The lid of a portable instrument has two screw wells in its top that only service staff should open. This piece hides them and carries the nameplate. Datum: the middle of the wells on the lid's top; x forward, y sideways, in mm.

- The lid's top is flat from x -30 to 30 and y -22 to 22.
- The wells are 4.8 along x and 9.1 along y, centred at (0, ±16.15).
- The nameplate is 35 x 23 x 0.5 with corners of radius 4. It lies flush.
- The piece must come off without harm to the lid, and go back on.
- Hands, sleeves and bags brush over it, so no edge may catch.
- It is the first thing a buyer sees, and should look like metal.
- 2,000 are needed a year.

To hide both wells the piece must reach past y ±20.7. I make it 42 mm wide and 56 mm long, which still lies on the flat of the lid.

It carries no load, so it is injection moulded in PC-ABS and painted silver. Screws or clips would show or break. Peelable tape holds it, and a blade lifts it off.

It is 3 mm high. Above the first millimetre the edges slope in at 62° from upright, so nothing catches on them. The underside is hollowed by 1.2 mm, which leaves a flat rim about 4 mm wide for the tape.

The nameplate's recess is 0.5 mm deep with 0.2 mm of room all round, and 1.3 mm of plastic remains beneath it. Shallow notches are cut into both long sides and the rear end. Upright walls there would be up to 1.5 mm high at the sides and 1 mm at the rear, and a sleeve could catch on their square top edges. So these walls slope at 62° from upright too; that sets their top edges back by 2.8 and 1.9 mm, and still leaves 2.4 mm to the nameplate's recess. Between the notches and the hollow at least 0.8 mm of plastic remains.

The part in OpenSCAD (millimetres):

```openscad
// Crest. The origin is the middle of its underside, which sits 1 mm forward of the datum on the lid; z is up.

$fn = 96;

eps = 0.01;

SIDES = [-1, 1];  // left, right

BADGE = [35, 23];

module rounded(length, width, r, h, taper = 0) {
    hull()
        for (x = [-1, 1], y = [-1, 1])
            translate([x * (length / 2 - r), y * (width / 2 - r), 0])
                cylinder(h = h, r1 = r, r2 = r - h * tan(taper));
}

module body() {
    hull() {
        rounded(56, 42, 6, 1);
        translate([0, 0, 1]) rounded(56, 42, 6, 2, taper = 62);
    }
}

module hollow() {
    hull() {
        translate([0, 0, -eps]) rounded(48, 34, 3, eps);
        rounded(48, 34, 3, 1.2, taper = 45);
    }
}

module seat() {
    translate([0, 0, 2.5])
        rounded(BADGE[0] + 2 * 0.2, BADGE[1] + 2 * 0.2, 4, 0.5 + eps);
}

// The notches are drawn at the top and narrow downward, so their walls slope like the rim.
module notch(points, depth) {
    translate([0, 0, 3])
        hull() {
            linear_extrude(eps) polygon(points);
            translate([0, 0, -depth])
                linear_extrude(eps)
                    offset(delta = -depth * tan(62)) polygon(points);
        }
}

difference() {
    body();
    hollow();
    seat();

    for (s = SIDES)
        notch([[-23, s * 25], [-12.2, s * 14.2], [12.2, s * 14.2], [23, s * 25]], 1.5);

    // end notch
    notch([[-31, -17.7], [-20.1, -6.8], [-20.1, 6.8], [-31, 17.7]], 1);
}
```
